- The only button on a small drone: a finger on the roof works a switch on the board below.
- Datum: the switch's axis at the board's top face. Sizes in mm.
- Switch: body 6 x 6, top z 3.5; round plunger 3.5 across, top z 7, travel 0.25, with its own return.
- Roof: hole 9.7, underside z 9.0, outer face z 10.1.
- A fixed peg, diameter 1.2, hangs from the roof 5.7 from the axis, down to z 7.4.
- The button must not fall out, turn, or be pressed by the drone's own case.
- Set on before the roof is closed.
- Finger force of a few newtons, indoor use.
- 200,000 a year.

The top lies level with the roof at z 10.1, so it doesn't stand out to be knocked. A 0.15 mm deep power mark lets a fingertip find it.

- The cap is 9.2 mm across, which leaves 0.25 mm all round in the hole.
- An 11 mm flange stays under the roof and keeps the cap in. Its top is at z 8.65, 0.35 mm below the roof's underside, so the case doesn't press the button at rest.
- A 1.5 mm notch in the flange takes the fixed peg. The peg ends 0.25 mm below the flange's underside, so it is still engaged at full travel.
- A hollow stem slips 2.2 mm over the plunger, with a lead-in for blind fitting. The switch's own dome returns the cap, so no spring is needed.
- It is moulded in ABS and parted at the flange's underside, with no side action.

CAD program (CadQuery, mm):

```python
"""Power button. The z axis is the switch's, and the board's top face, the brief's datum, lies at z = 27.6."""

import cadquery as cq

WALL = 1.0
BUTTON_D = 9.2
BUTTON_TOP = 37.7
BUTTON_FLANGE = (11, 35.25)                 # diameter and underside
BUTTON_KEY_D, BUTTON_KEY_R = 1.2, 5.7
PLUNGER_D = 3.5
PLUNGER_TOP = 7
CAP_GRIP = 2.2
BOARD_T = 0.8
FLIGHT_Z = 26.8
FLIGHT_TOP = FLIGHT_Z + BOARD_T

flange_d, flange_z = BUTTON_FLANGE
r, roof, seat = BUTTON_D / 2, BUTTON_TOP - 1.1, FLIGHT_TOP + PLUNGER_TOP
bore = (PLUNGER_D + 0.15) / 2

section = [(0, BUTTON_TOP), (0, roof), (bore - 0.5, roof), (bore - 0.45, seat), (bore, seat), (bore, seat - CAP_GRIP + 0.3),
           (bore + 0.3, seat - CAP_GRIP), (bore + WALL, seat - CAP_GRIP), (bore + WALL + 0.05, roof), (r - WALL, roof),
           (r - WALL + 0.02, flange_z), (flange_d / 2, flange_z), (flange_d / 2, flange_z + WALL), (r, flange_z + WALL),
           (r - 0.02, BUTTON_TOP)]  # flange and stem
button = (
    cq.Workplane("XZ")
    .polyline(section).close()
    .revolve(360, (0, 0, 0), (0, 1, 0))
    .faces(">Z").edges().fillet(0.3)
)

# the hollow that a fingertip finds: a broken ring and a bar
top = cq.Workplane("XY", origin=(0, 0, BUTTON_TOP))
ring = (
    top.circle(2.7).circle(2.0).extrude(-0.15)
    .cut(top.center(0, 2).rect(2.4, 3).extrude(-0.15, combine=False))
)
bar = cq.Workplane("XY", origin=(0, 2, BUTTON_TOP)).slot2D(3, 0.7, 90).extrude(-0.15)
button = button.cut(ring).cut(bar)

# notch for the roof's fixed peg
notch = (
    cq.Workplane("XY", origin=(0, BUTTON_KEY_R, flange_z))
    .circle((BUTTON_KEY_D + 0.3) / 2)
    .extrude(BUTTON_TOP - flange_z)
)
button = button.cut(notch)

result = button
```
